Inside a reversible ratchet, one small part must turn with the lever stem, hold back whichever pawl is idle, and give the lever two stable ends, 32° either side of centre. Make 6,000 a year; it runs in grease.

Datum: stem axis, x away from the gear, heights above the cover.

- Stem: 7.85 mm with flats 6.4 mm apart, parallel to x at mid throw. A clip sits below the part, from 0.1 mm down.
- Pocket: 12.4 mm radius up to 1.8 mm, then 10.3 mm radius up to 8.8 mm.
- Stop: an arc slot in the pocket's edge, 6 mm wide on an 11.4 mm radius, end centres at ±29.5°.
- Each pawl has a 3 mm peg reaching down to the cover, at x −8.7, y ±6.1 in mesh. The idle one must be held at x −7.0, y ±3.1. The pawl bodies pass 1.9 mm above the cover, and the idle one comes to 5.8 mm from the stem axis.
- Detent: a 7 mm ball on the +x side, centre 6.5 mm up, pressed inwards with 9 to 22 N.

Three jobs share one turning part, and they fall on two levels. Low down, a 1.5 mm plate fits under the pawls. Its fork is open towards the gear; at each end of the throw one prong holds the idle pawl's peg back while the other pawl is free to mesh.

Opposite the fork a 5 mm ear runs in the 6 mm slot. The 0.5 mm difference in radius adds 2.5° to the slot's 29.5°, so the ear stops the lever at 32°.

A boss rises 8.4 mm round the stem and carries a beak with its rounded tip about 9.9 mm from the axis. The ball rides over the tip at mid throw and then presses on one flank or the other, which pushes the lever to its end.

Every outline is straight along the stem's axis, so the part can be pressed from steel powder in two levels round a core rod, sintered and hardened against the ball. The boss keeps at least 1.5 mm of wall so that the powder fills.

The part in CadQuery (millimetres):

```python
"""Switch plate. The origin is on the stem axis, 8 mm above the cover."""

import math
import cadquery as cq

PLAY = 0.1
PIVOT_X = 33
PAWL_X = 17
STEM_D = 8
SWITCH_Z = -6.2
LIFT = 21
PEG_D, PEG_R, PEG_ANGLE = 3, 9.5, 40
SWITCH_T = 1.5
SWITCH_R = 12.1
BOSS_R = 5.5
EAR_D = 5
EAR_R = 11.4
CAM_TOP, BEAK_R, BEAK_W, BEAK_X, BEAK_BLEND = 0.5, 10.2, 3.3, 6.4, 10  # the detent ball presses on one flank of the beak or the other
THROW = 32
FLATS = 6.4
SWITCH_TOP = SWITCH_Z - 2 * PLAY
SWITCH_UNDER = SWITCH_TOP - SWITCH_T


def polar(r, angle, x=0, y=0):
    return x + r * math.cos(math.radians(angle)), y + r * math.sin(math.radians(angle))


def switch_parts():
    """The plate, whose fork draws one pawl back by its peg and whose ear ends the throw; the boss with its beak; the hole for the stem."""
    under = cq.Workplane("XY", origin=(0, 0, SWITCH_UNDER))
    cam_h = CAM_TOP - SWITCH_UNDER

    peg_x, peg_y = polar(PEG_R, PEG_ANGLE - LIFT - THROW, *polar(PAWL_X - PIVOT_X, -THROW))
    fork = (
        cq.Workplane("XY", origin=(peg_x + PEG_D * 0.8 - SWITCH_R, 0, SWITCH_UNDER))
        .box(SWITCH_R, 2 * peg_y + PEG_D, SWITCH_T, centered=(False, True, False))
    )
    plate = (
        under.circle(SWITCH_R).extrude(SWITCH_T)
        .cut(fork)
        .union(under.circle(BOSS_R).extrude(SWITCH_T))
        .edges("|Z")
        .edges(cq.selectors.BoxSelector((-SWITCH_R, -SWITCH_R, SWITCH_UNDER), (0, SWITCH_R, SWITCH_TOP)))
        .fillet(0.5)
        .union(under.center(EAR_R, 0).circle(EAR_D / 2).extrude(SWITCH_T))
    )

    cam = (
        under.polyline([(0, -BEAK_W), (BEAK_X, -BEAK_W), (BEAK_R, 0), (BEAK_X, BEAK_W), (0, BEAK_W)])
        .close()
        .extrude(cam_h)
        .edges("|Z").edges("<<X[1]").fillet(BEAK_BLEND)
        .edges("|Z").edges(">X").fillet(0.5)
        .union(under.circle(BOSS_R).extrude(cam_h))
    )

    hole = (
        under.circle(STEM_D / 2).extrude(cam_h)
        .intersect(under.rect(2 * STEM_D, FLATS + 1.5 * PLAY).extrude(cam_h))
    )
    return plate, cam, hole


plate, cam, hole = switch_parts()
result = plate.union(cam).cut(hole)
```
